- Stiffens the open foot of a sheet-metal hood over the electronics of a fire monitor, and presses a foam seal onto the floor plate.
- Datum: centre of the box, x forward.
- Hood: 1.52 stainless sheet, 156.96 × 180.96 inside; the piece becomes part of it for good.
- Floor plate: 4.76 thick, below a 3 mm foam seal that is squeezed to 2.
- Four M3 × 12 screws come up through the floor at (−12, ±85.5) and (66, ±85.5), with 1 mm washers under their heads.
- Two M2.5 screws through the hood's rear wall into the floor's edge, at ±62, hold the rear end down.
- When the hood is lifted off, the frame must pass over parts that reach 67.7 behind the centre and 79.8 to each side.
- Seal pressure: about 0.05 MPa. Outdoors, wet; 300 a year.

Thin sheet edges can't press a seal evenly or hold a thread, so the hood gets a flat ring inside its foot. It is 304 like the hood, because the two are TIG welded together.

The outside fills the hood, 156.96 by 180.96. The bars are 10 wide. That leaves an opening 160.96 across, about 0.7 clear of the parts on each side, and puts the screws on the bars' centre lines.

The thickness of 3.04 gives the M3 screws six turns. At 0.05 MPa on 6,360 mm² of bar the seal pushes with some 320 N. That force acts at the centre, 12 ahead of the rear M3 screws and 66 behind the front ones. Even without the M2.5 screws in the hood's rear wall, the rear two would take no more than 135 N each, which that thread holds easily. Washer, floor, squeezed seal and frame add up to 10.8, so a 12 mm screw comes right through.

The ring is laser cut, then drilled and tapped in a jig.

The model, in OpenSCAD:

```openscad
// Box frame.

$fn = 96;

eps = 0.01;

BOX_L = 160;
BOX_W = 184;
HOOD_T = 1.52;
FRAME_T = 3.04;
FRAME_W = 10;
INSIDE_L = BOX_L - 2 * HOOD_T;
INSIDE_W = BOX_W - 2 * HOOD_T;
SCREW_D = 3;
LID_SCREWS = [for (x = [-12, 66], s = [-1, 1]) [x, s * (INSIDE_W - FRAME_W) / 2]];

module rounded_rectangle(l, w, r) {
    offset(r = r)
        square([l - 2 * r, w - 2 * r], center = true);
}

difference() {
    linear_extrude(FRAME_T)
        difference() {
            rounded_rectangle(INSIDE_L, INSIDE_W, 1.5);
            rounded_rectangle(INSIDE_L - 2 * FRAME_W, INSIDE_W - 2 * FRAME_W, 3);
        }

    // Tapped holes
    for (p = LID_SCREWS)
        translate([p[0], p[1], -eps])
            cylinder(d = SCREW_D, h = FRAME_T + 2 * eps);
}
```
